A robot turret must turn 180° both ways and then stop hard. A pin on the turret pushes this swinging part against one of two fixed buffers. The pivot is the datum.
- The pivot is a 20 mm shoulder with 26 mm free under its head.
- The turret's axis lies 318 mm from the pivot. The pin is 32 mm thick and circles that axis at 190 mm radius.
- The turret's neck, 146 mm in radius, turns at the same height.
- The buffers, 50 mm across, meet the part about 75 mm from the pivot, once it has swung some 15° to either side.
- A crash squeezes a buffer from 50 mm long to 25 mm, which lets the part swing to 34°. The pin then pushes with 35 kN, 149 mm from the pivot, and the buffer bears 85 mm from it.
- The pin must never slip past the end.
- Wanted: 1,500 a year.

The part is a lever, loaded at its end and held by a buffer on the way. I cut it from 25 mm plate, which leaves about 1 mm under the pivot's head.

It tapers from 40 mm wide at the pivot to 18 mm at the nose. The nose reaches 169 mm from the pivot, so it ends 149 mm from the turret's axis. That is 25 mm inside the pin's inner edge, or 15 mm once it has swung to a buffer, so the pin always meets a flank, and still 3 mm clear of the neck. In a crash the pin slides out along the flank, but stays 11 mm short of the nose's round. It would slip past only if the buffer were squeezed by some 30 mm instead of 25.

Bending is worst at the squeezed buffer, some 10 mm outward of its middle, where the part is 26.9 mm wide. The buffer pushes back with 35 × 149 / 85 = 61 kN, spread over its 50 mm, of which 15 mm lie further out: (35,000 × 54 − 61,000 × 15 / 50 × 15 / 2) / (25 × 26.9² / 6) = 581 MPa. Mild steel, 225 MPa at this thickness, would bend; tempered 42CrMo4, 650 MPa, holds.

The outline is plasma-cut, which is good enough for flanks that meet a round pin and a soft buffer. Only the pivot hole is drilled and reamed.

The part in CadQuery (millimetres):

```python
"""Stop dog."""

import math
import cadquery as cq

DOG_T = 25
DOG_PIVOT = 20
DOG = [(0, 0, 20), (160, 0, 9)]  # the nose reaches well inside the pin's path, so that the pin always meets its flank

(x1, _, r1), (x2, _, r2) = DOG
angle = math.acos((r1 - r2) / (x2 - x1))  # direction from each centre to its tangent point
c, s = math.cos(angle), math.sin(angle)

dog = (
    cq.Workplane("XY")
    .moveTo(x1 + r1 * c, -r1 * s)
    .lineTo(x2 + r2 * c, -r2 * s)
    .threePointArc((x2 + r2, 0), (x2 + r2 * c, r2 * s))
    .lineTo(x1 + r1 * c, r1 * s)
    .threePointArc((x1 - r1, 0), (x1 + r1 * c, -r1 * s))
    .close()
    .extrude(DOG_T)
    .faces(">Z")
    .workplane(origin=(0, 0, DOG_T))
    .hole(DOG_PIVOT)
)

result = dog
```
